- Job: one sheet of an eight-sheet rotor, 4 mm high, for an inductive sensor that tells a machine its angle at switch-on. The signal must go through exactly one cycle a turn.
- Accuracy: the angle must be right within 1.36°, so that a finer sensor beside it can take over. Centring errors of the sensor's own parts may add up to 0.04 mm.
- Outside: 18 wound poles with their faces on a diameter of 120.6.
- Inside: a hub of 104.98 with a keyway 4 wide, whose floor is at radius 51.2. The sheets are bonded on, and each must find its own angle there.
- The rotor turns at up to 140 rpm and carries no load.

12,000 sheets are needed a year.

A round rim set off centre changes the gap once a turn, with no winding on the rotor. How far off centre follows from the accuracy: an error of 0.04 turns the apparent angle by 0.04 / offset, so anything under 1.7 would exceed 1.36°. I take 2.5, which gives 0.9°.

With a rim of 114 the gap runs from 0.8 on the near side to 5.8 on the far one. The narrowest place between rim and bore is then 2.0, still sound for stamping in 0.5 sheet.

The steel is M400-50A with its own insulating coat. One compound die cuts bore, tab and rim together, which fixes the offset in every sheet. The offset points toward the tab, 3.98 wide, which clocks the sheet in the keyway.

CAD program (CadQuery, mm):

```python
"""Coarse rotor lamination."""

import cadquery as cq

CLOSE = 0.02  # play of the pilots and keys that locate the resolvers
SHEET_T = 0.5
COARSE_D, ECCENTRIC = 114, 2.5
TAB_W = 4
ROTOR_TAB_TO = 51.4
HUB_D = 105


def hub_hole():
    """The bore of a resolver rotor, with the tab that clocks it."""
    tab = cq.Workplane("XY", origin=(ROTOR_TAB_TO, 0, 0)).box(
        HUB_D, TAB_W - CLOSE, SHEET_T, centered=(False, True, False)
    )
    return cq.Workplane("XY").circle(HUB_D / 2).extrude(SHEET_T).cut(tab)


hole = hub_hole()
lamination = (
    cq.Workplane("XY")
    .center(ECCENTRIC, 0)
    .circle(COARSE_D / 2)
    .extrude(SHEET_T)
    .cut(hole)
)

result = lamination
```
